Between a servo motor and the gear wall of a pump, something has to hold the motor in line with a worm shaft and take its 1.8 N m and 4.4 kg. Take the motor's flange face as zero on the shaft axis: the wall's face is at 45 mm and has M5 threads on a 46 mm square and 6 mm dowel holes 30 mm either side of the axis. The motor has a 40 mm spigot, 2 mm long, and an 82 mm square flange with M5 clearance holes on a 68 mm square. A coupling, 30 mm in diameter, turns between 9 and 44 mm, and its set screws at 14.5 and 38.5 mm must be tightened from above. The case floor lies 42 mm below the axis. Yearly need: 400.

I make this as one solid block, 80 × 80 × 45 mm, milled from 6061-T6. Four loose pillars would be lighter, but they would not centre the motor or shut in the coupling.

A single 40 mm bore runs right through. It locates the motor's spigot and leaves 5 mm round the coupling. Two blind holes in the far face hold 6 mm dowels tightly, 10 mm deep, and these slide into the wall, so the alignment comes back after the motor has been off.

The wall screws go in from the motor's side before the motor is fitted. Their 10 mm counterbores are 35 mm deep, which leaves 10 mm under the heads, and an M5 × 20 screw then reaches 10 mm into the wall. The motor's own screws enter M5 threads 15 mm deep, outside that square. Two 6 mm holes in the top lead a key to the coupling's set screws. Below the axis the block ends at 40 mm, clear of the floor.

The model, in FreeCAD:

```python
"""Motor mount. Centres the motor, whose flange lies on z = 0, and shuts in the coupling. The shaft's axis is z, and the block's top faces -Y."""

import FreeCAD as App
import Part
from FreeCAD import Vector

PITCH = {3: 0.5, 4: 0.7, 5: 0.8, 6: 1, 8: 1.25}  # ISO coarse threads
CLEAR = {3: 3.4, 4: 4.5, 5: 5.5, 6: 6.6, 8: 9}
UP = Vector(0, 0, 1)
DOWN = Vector(0, 0, -1)
BOTH = (1, -1)
AXIS_Y = 376
BLOCK_D = 100
WORM_TAIL = 77
COUPLING_L = 35
COUPLING_HUB = 11
COUPLING_Z, GRUB_Z = COUPLING_HUB - WORM_TAIL - COUPLING_L / 2, (COUPLING_L - COUPLING_HUB) / 2
WALL_T = 15
FOOT_TAP = 15
PIN_SEAT = (5.98, 10)
MOTOR_MOUNT, MOUNT_BOLTS, MOUNT_SINK, MOUNT_PIN, GRUB_HOLE = (80, 80, 45), (46, 46), (10, 35), 30, 6
MOTOR_SPIGOT = 40
MOTOR_BOLTS = (68, 68)
MOTOR_Y = AXIS_Y - BLOCK_D / 2 - WALL_T - MOTOR_MOUNT[2]
GRUB_HOLES = [Vector(0, -MOTOR_MOUNT[1] / 2, AXIS_Y - MOTOR_Y + COUPLING_Z + s * GRUB_Z) for s in BOTH]


def holes(places, d, depth, way=UP):
    return [Part.makeCylinder(d / 2, depth, p, way) for p in places]


def tapped(places, d, depth, way=UP):
    """Blind tapped holes, drilled three pitches deeper than the thread."""
    pitch = PITCH[d]
    return holes(places, d, depth, way) + holes(places, d - pitch, depth + 3 * pitch, way)


def reamed(places, d, depth, way=UP):
    return holes(places, d, depth, way) + holes(places, round(d - 0.2, 1), depth + 1, way)


def corners_of(size):
    return [Vector(s * size[0] / 2, t * size[1] / 2, 0) for s in BOTH for t in BOTH]


mount = Part.makeBox(*MOTOR_MOUNT, Vector(-MOTOR_MOUNT[0] / 2, -MOTOR_MOUNT[1] / 2, 0))
cuts = holes([Vector(0, 0, 0)], MOTOR_SPIGOT, MOTOR_MOUNT[2])
cuts += holes(corners_of(MOUNT_BOLTS), CLEAR[5], MOTOR_MOUNT[2])
cuts += holes(corners_of(MOUNT_BOLTS), *MOUNT_SINK)
cuts += tapped(corners_of(MOTOR_BOLTS), 5, FOOT_TAP)
cuts += reamed([Vector(s * MOUNT_PIN, 0, MOTOR_MOUNT[2]) for s in BOTH], *PIN_SEAT, DOWN)
cuts += holes(GRUB_HOLES, GRUB_HOLE, MOTOR_MOUNT[1] / 2, Vector(0, 1, 0))

result = mount.cut(cuts).removeSplitter()
Part.show(result)
```
